The end plate joins two piston rods to a slide table. Datum: x from the centreline, z from the machine base, y from the table's front face.

The table offers M5 threads at x ±20, z 33, and two 3 mm dowels, 3 mm proud, at x ±11, z 33.7. It is 50 mm wide and its middle strip ends at z 37.6.

The rods lie at x ±12.5, z 11. Each holds the plate between a 12 mm flange at the rear and a 12 mm washer in front, on an 8 mm sleeve 3.65 mm long. It needs 0.25 mm of radial and 0.15 mm of axial freedom. Washer and screw head together stand 5 mm high.

No screw may stand beyond the front face, which takes light tooling on M5 threads at x ±20, z 22.5 and x ±5, z 33. Together the rods push 281 N and pull 242 N. Build 5,000 a year.

The rods push 22 mm below the table screws, so the plate works as a short lever. I mill it from 6061-T6 flat bar, 9 mm thick, in two set-ups, and anodise it.

At each rod an 8.5 mm hole gives the sleeve its 0.25 mm. A 13 mm recess from the front leaves a 3.5 mm web, 0.15 mm less than the sleeve, and hides washer and screw 0.35 mm below the face.

The M5 heads sit in two corner notches 5.5 mm deep, 0.5 mm below the face. Pushing out, the plate tips about its top edge at z 37.3: 281 × 26.3 / 4.3 = 1,720 N, or 860 N a screw. Each notch floor, 3.5 mm thick, joins the plate along two edges of about 9 and 10 mm. With a 5 mm lever it sees about 110 MPa, well within 6061-T6.

The dowel holes are 3.05 mm, a slip fit for removal.

The model, in build123d:

```python
"""End plate. Its face toward the table lies at y = 0."""

import math
from build123d import *

SIDES = (1, -1)
LEAD_IN = 0.3
EDGE_BREAK = 0.2
CLEARANCE = {2: 2.4, 3: 3.4, 4: 4.5, 5: 5.5}
DRILL_POINT = 140
BORE_X, BORE_Z = 12.5, 11
DOWEL_SLIP = 3.05
DOWEL_SLIP_DEPTH = 4
TABLE_WIDTH = 50
STRIP_TOP = 37.6
WORK_SCREW = 5
PLATE_THICKNESS = 9
PLATE_BOTTOM = 3.5
PLATE_CHAMFER = 1
NOTCH_X, NOTCH_Z, NOTCH_DEPTH, NOTCH_CORNER = 15, 28.5, 5.5, 4
PLATE_SCREW = 5
PLATE_SCREW_X = 20
PLATE_SCREW_Z = 33
PLATE_DOWEL_X, PLATE_DOWEL_Z = 11, 33.7
TOOLING_HOLES = [(s * x, z) for s in SIDES for x, z in ((20, 22.5), (5, 33))]  # M5
FLOAT_HOLE, FLOAT_RECESS, FLOAT_WEB = 8.5, 13, 3.5
RIGHT = (1, 0, 0)
REAR = (0, 1, 0)
FRONT = (0, -1, 0)


def facing(point, way):
    """A place whose z axis points that way."""
    return Plane(point, x_dir=REAR if way[0] else RIGHT, z_dir=way).location


def both_sides(half):
    """A closed outline from the corners of its right half."""
    return half + [(-x, *rest) for x, *rest in reversed(half)]


def outline(corners):
    """A face through corners (u, v), or (u, v, radius) where they are rounded."""
    with BuildSketch() as sketch:
        with BuildLine():
            Polyline([corner[:2] for corner in corners], close=True)
        make_face()
        for u, v, radius in (corner for corner in corners if len(corner) == 3):
            fillet(sketch.vertices().sort_by_distance((u, v, 0))[0], radius)
    face = sketch.face()
    return face if face.normal_at().Z > 0 else -face


def turned(contour):
    """A solid of revolution about z from (diameter, z) corners."""
    with BuildPart() as part:
        with BuildSketch(Plane.XZ):
            add(outline([(d / 2, z) for d, z in contour]))
        revolve(axis=Axis.Z)
    return part.part


def point_of(d):
    return d / 2 / math.tan(math.radians(DRILL_POINT / 2))


def drilled(d, depth, lead=EDGE_BREAK, flat=False):
    """The room of a hole that goes down from z = 0, with a chamfered mouth."""
    mouth = [(d + 2 * lead, 0), (d, -lead)] if lead else [(d, 0)]
    return turned([(0, 0), *mouth, (d, -depth), (0, -depth - (0 if flat else point_of(d)))])


def plate_outline():
    side = TABLE_WIDTH / 2
    return both_sides([(side, PLATE_BOTTOM), (side, STRIP_TOP - PLATE_CHAMFER), (side - PLATE_CHAMFER, STRIP_TOP)])


with BuildPart() as plate:
    with BuildSketch(Plane.XZ):
        add(outline(plate_outline()))
    extrude(amount=PLATE_THICKNESS)
    chamfer(plate.faces().sort_by(Axis.Y)[-1].edges(), LEAD_IN)
    with BuildSketch(Plane.XZ.offset(PLATE_THICKNESS)):
        with Locations([(s * (NOTCH_X + TABLE_WIDTH / 4), NOTCH_Z + TABLE_WIDTH / 4) for s in SIDES]):
            RectangleRounded(TABLE_WIDTH / 2, TABLE_WIDTH / 2, NOTCH_CORNER)
    extrude(amount=-NOTCH_DEPTH, mode=Mode.SUBTRACT)
    with Locations([facing((s * PLATE_SCREW_X, 0, PLATE_SCREW_Z), REAR) for s in SIDES]):
        add(drilled(CLEARANCE[PLATE_SCREW], PLATE_THICKNESS), mode=Mode.SUBTRACT)
    with Locations([facing((s * PLATE_DOWEL_X, 0, PLATE_DOWEL_Z), REAR) for s in SIDES]):
        add(drilled(DOWEL_SLIP, DOWEL_SLIP_DEPTH, LEAD_IN), mode=Mode.SUBTRACT)
    with Locations([facing((s * BORE_X, 0, BORE_Z), REAR) for s in SIDES]):
        add(drilled(FLOAT_HOLE, PLATE_THICKNESS, LEAD_IN), mode=Mode.SUBTRACT)
    with Locations([facing((s * BORE_X, -PLATE_THICKNESS, BORE_Z), FRONT) for s in SIDES]):
        add(drilled(FLOAT_RECESS, PLATE_THICKNESS - FLOAT_WEB, flat=True), mode=Mode.SUBTRACT)
    with Locations([facing((x, -PLATE_THICKNESS, z), FRONT) for x, z in TOOLING_HOLES]):
        add(drilled(WORK_SCREW, PLATE_THICKNESS), mode=Mode.SUBTRACT)

result = plate.part
```
